This part links the pan motor of a drone gimbal to the roll motor behind the camera. Datum: centre of the pan motor's flat output face, which looks down. Sizes in mm.

- Output face: M2 threads at 8.5 left and right; a hollow pilot, 12.75 across, stands 0.8 proud.
- Roll motor: axis 51.5 below, running fore and aft. Its can, 34.5 across, reaches from 33 to 61.5 behind the datum.
- On the can is a lug, 15 wide and 4.5 thick, with its rear face 51 behind and its top 28.3 below. M2.5 threads are 4.5 left and right, 31.3 below.
- The camera yoke swings up to 46.3 from the roll axis, back to 15 behind the datum, then tapers in.
- Two 1.4 lead bundles with plugs 5.4 x 1.2 run hidden from pilot to can, and must be replaceable. They enter the can through a notch in its top, 5.6 wide, from 51 to 54.2 behind the datum.
- Knock: 50 N level, from any side, 95 below the datum.
- 800 a year, as light as possible.

The shortest way between the two motors is a slope, so the arm falls at 32° from a flat pad to an upright foot. It is milled from 7075.

The pad is 4.5 mm thick, which leaves 0.7 mm over the yoke's swing. Its M2 screw heads sink in from below. The foot is 4 mm thick, hollowed to clear the can by 0.1 mm, and takes two countersunk M2.5 screws into the lug.

The leads lie in a channel 8.4 mm wide and 2.9 mm deep, open at the top for a sheet cover. A rib parts it into two lanes and holds the cover's M1.6 threads. At the knee a 6.6 x 2.5 mm passage lets the plugs through.

Next to the pad the arm is 4.8 mm deep. A knock from the front puts 50 N x 92 mm = 4.6 N m on it. The channelled section has a modulus of about 20 mm³, so that is 230 MPa, and 7075 yields near 500. A knock from the side twists it, which is to be tested.

The part in CadQuery (millimetres):

```python
"""Arm. The datum, the centre of the pan (yaw) motor's output face, lies at (0, 15, 51.5); y points to the rear and z up."""

from math import cos, radians, sin, tan
import cadquery as cq

YAW_Y, YAW_FACE_Z = 15, 51.5
ROLL_FACE_Y = 48
REBATE = 0.95
PITCHES = {1.6: 0.35, 2: 0.4, 2.5: 0.45}
CAP_HEAD_H = 2
COUNTERBORE_D = 4.2
CLEAR_D = 2.2
SMALL_MOUTH_D = 2.1
LARGE_CLEAR_D, LARGE_SINK_D = 2.7, 4.9  # M2.5
CAN_R = 17.25
ROLL_SHOULDER = 18
ROLL_RING_TOP = 22
OUTPUT_R = 8.5
SHAFT_BORE_R = 4.9
PILOT_R = 6.4
PILOT_DEPTH = 1
ARM_W, PAD_R, PAD_W, PAD_T, PAD_CHAMFER, PAD_CORNER = 15, 15, 24, 4.5, 0.4, 3
PAD_Z = YAW_FACE_Z - PAD_T
ARM_TOP_Y, ARM_TOP_SLOPE, ARM_UNDER_Y, ARM_UNDER_SLOPE = 32.3, 32, 30.5, 35.5
ARM_BEND_R, ARM_CHAMFER, ARM_BACK_CHAMFER = 3, 1.2, 0.5
LUG_T, LUG_TOP = 4.5, 23.2
LUG_HOLES = [(-4.5, 20.2), (4.5, 20.2)]
FOOT_Y, ARM_BACK_Y = ROLL_FACE_Y + ROLL_SHOULDER, ROLL_FACE_Y + ROLL_RING_TOP
FOOT_R = CAN_R + 0.1
SLOPE_L = (ARM_BACK_Y - ARM_TOP_Y) / cos(radians(ARM_TOP_SLOPE))
GROOVE_W, GROOVE_DEPTH = 4, 3.3
CHANNEL_W, CHANNEL_DEPTH, CHANNEL_END, CHANNEL_CORNER = 8.4, 2.9, 43.5, 1.5
RIB_W, RIB_FROM, RIB_TO = 3.4, 8, 33
ARM_COVER_W, ARM_COVER_SCREWS = 10.4, (10, 31)
ARM_TAP, ARM_DRILL = 2.65, 3.2
RECESS_W, RECESS_DEPTH, RECESS_FROM, RECESS_TO = 9, 0.7, 0.2, 37.8
PASSAGE_W, PASSAGE_T = 6.6, 2.5  # the plugs pass through the knee, over the lug
DUCT_W = 3.6
DUCT_DEPTH = 3.2


def sloping(y, z, slope):
    return cq.Plane((0, y, z), (1, 0, 0), (0, sin(radians(slope)), cos(radians(slope))))


ARM_TOP = sloping(ARM_TOP_Y, YAW_FACE_Z, ARM_TOP_SLOPE)
ARM_UNDER = sloping(ARM_UNDER_Y, PAD_Z, ARM_UNDER_SLOPE)


def tapped(body, workplane, points, d, tap, drill):
    """Blind hole with a flat floor, at each of the points."""
    return (
        body.copyWorkplane(workplane)
        .pushPoints(points).hole(d, tap)
        .pushPoints(points).hole(d - PITCHES[d], drill)
    )


def sunk(body, workplane, points, depth, d, sink):
    """Clearance hole with a 90 degree countersink, at each of the points."""
    return body.copyWorkplane(workplane).pushPoints(points).cskHole(d, sink, 90, depth)


def facing_down(z):
    return cq.Workplane(cq.Plane((0, 0, z), (1, 0, 0), (0, 0, -1)))


def rearward(y):
    return cq.Workplane(cq.Plane((0, y, 0), (-1, 0, 0), (0, 1, 0)))


lug_y = FOOT_Y - LUG_T
top = [(YAW_Y, YAW_FACE_Z), (ARM_TOP_Y, YAW_FACE_Z), (ARM_BACK_Y, YAW_FACE_Z - SLOPE_L * sin(radians(ARM_TOP_SLOPE))), (ARM_BACK_Y, CAN_R - 4)]
under = [(lug_y, LUG_TOP), (lug_y, PAD_Z - (lug_y - ARM_UNDER_Y) * tan(radians(ARM_UNDER_SLOPE))), (ARM_UNDER_Y, PAD_Z), (YAW_Y, PAD_Z)]

pad_plane = cq.Workplane("XY", origin=(0, YAW_Y, PAD_Z))
pad = (
    pad_plane.circle(PAD_R).extrude(PAD_T)
    .intersect(pad_plane.rect(PAD_W, 2 * PAD_R).extrude(PAD_T, combine=False))
    .edges("|Z").fillet(PAD_CORNER)
    .faces("<Z").edges().chamfer(PAD_CHAMFER)
)


def is_long(e):
    return abs(e.Center().x) > ARM_W / 2 - 0.01


def is_under(e):
    c = e.Center()
    return is_long(e) and YAW_Y + 1 < c.y < lug_y + 0.01 and c.z < PAD_Z + 1 and ARM_UNDER.toLocalCoords(c).z < 0.01


def is_back(e):
    c = e.Center()
    return is_long(e) and (c.y > ARM_BACK_Y - 0.01 or abs(ARM_TOP.toLocalCoords(c).z) < 0.01)


arm = (
    cq.Workplane("YZ", origin=(-ARM_W / 2, 0, 0))
    .polyline([*top, (FOOT_Y, CAN_R - 4), (FOOT_Y, LUG_TOP), *under]).close()
    .extrude(ARM_W)
    .edges(cq.selectors.NearestToPointSelector((0, *under[1])) + cq.selectors.NearestToPointSelector((0, *under[2])))
    .fillet(ARM_BEND_R)
)
arm = arm.edges().filter(is_under).chamfer(ARM_CHAMFER)
arm = arm.edges().filter(is_back).chamfer(ARM_BACK_CHAMFER)
arm = arm.union(pad)
arm = arm.cut(rearward(FOOT_Y).circle(FOOT_R).extrude(ARM_BACK_Y - FOOT_Y))

recess = (
    cq.Workplane(ARM_UNDER)
    .center(0, (RECESS_FROM + RECESS_TO) / 2)
    .box(RECESS_W, RECESS_TO - RECESS_FROM, 2 * RECESS_DEPTH)
    .edges(cq.selectors.ParallelDirSelector(ARM_UNDER.zDir)).fillet(CHANNEL_CORNER)
)
arm = arm.cut(recess)

# rebate of the cover
arm = arm.cut(cq.Workplane(ARM_TOP).center(0, SLOPE_L / 2).rect(ARM_COVER_W + 0.2, SLOPE_L + 6).extrude(-REBATE))

# two lanes, one for each cable
rib = (
    cq.Workplane(ARM_TOP)
    .center(0, (RIB_FROM + RIB_TO) / 2)
    .slot2D(RIB_TO - RIB_FROM, RIB_W, 90)
    .extrude(-CHANNEL_DEPTH)
)
lanes = (
    cq.Workplane(ARM_TOP)
    .center(0, (CHANNEL_END - 7) / 2)
    .rect(CHANNEL_W, CHANNEL_END + 7)
    .extrude(-CHANNEL_DEPTH)
    .edges(cq.selectors.ParallelDirSelector(ARM_TOP.zDir)).fillet(CHANNEL_CORNER)
    .cut(rib)
)
arm = arm.cut(lanes)

cover_seat = cq.Workplane(ARM_TOP).workplane(offset=-REBATE)
cover_screws = [(0, s) for s in ARM_COVER_SCREWS]
arm = tapped(arm, cover_seat, cover_screws, 1.6, ARM_TAP, ARM_DRILL)
arm = sunk(arm, cover_seat, cover_screws, ARM_TAP, 1.6, SMALL_MOUTH_D)

# well under the yaw shaft, and groove to the lanes
arm = (
    arm.copyWorkplane(cq.Workplane("XY", origin=(0, 0, YAW_FACE_Z)))
    .pushPoints([(0, YAW_Y)]).hole(2 * PILOT_R, PILOT_DEPTH)
    .pushPoints([(0, YAW_Y)]).hole(2 * SHAFT_BORE_R, GROOVE_DEPTH)
    .pushPoints([(0, (YAW_Y + ARM_TOP_Y) / 2)])
    .slot2D(ARM_TOP_Y - YAW_Y + GROOVE_W, GROOVE_W, 90)
    .cutBlind(-GROOVE_DEPTH)
)

passage = (
    cq.Workplane("XY", origin=(0, FOOT_Y - PASSAGE_T / 2, 0))
    .slot2D(PASSAGE_W, PASSAGE_T)
    .extrude(YAW_FACE_Z)
)
duct = (
    cq.Workplane("XY", origin=(0, FOOT_Y + (DUCT_DEPTH - PASSAGE_T) / 2, 0))
    .rect(DUCT_W, PASSAGE_T + DUCT_DEPTH)
    .extrude(YAW_FACE_Z)
    .edges("|Z and >Y").fillet(PASSAGE_T / 2)
)
arm = arm.cut(passage.union(duct))

arm = (
    arm.copyWorkplane(facing_down(PAD_Z))
    .pushPoints([(x, -YAW_Y) for x in (-OUTPUT_R, OUTPUT_R)])
    .cboreHole(CLEAR_D, COUNTERBORE_D, CAP_HEAD_H, PAD_T)
)
arm = sunk(arm, rearward(ARM_BACK_Y), LUG_HOLES, ARM_BACK_Y - FOOT_Y, LARGE_CLEAR_D, LARGE_SINK_D)

result = arm
```
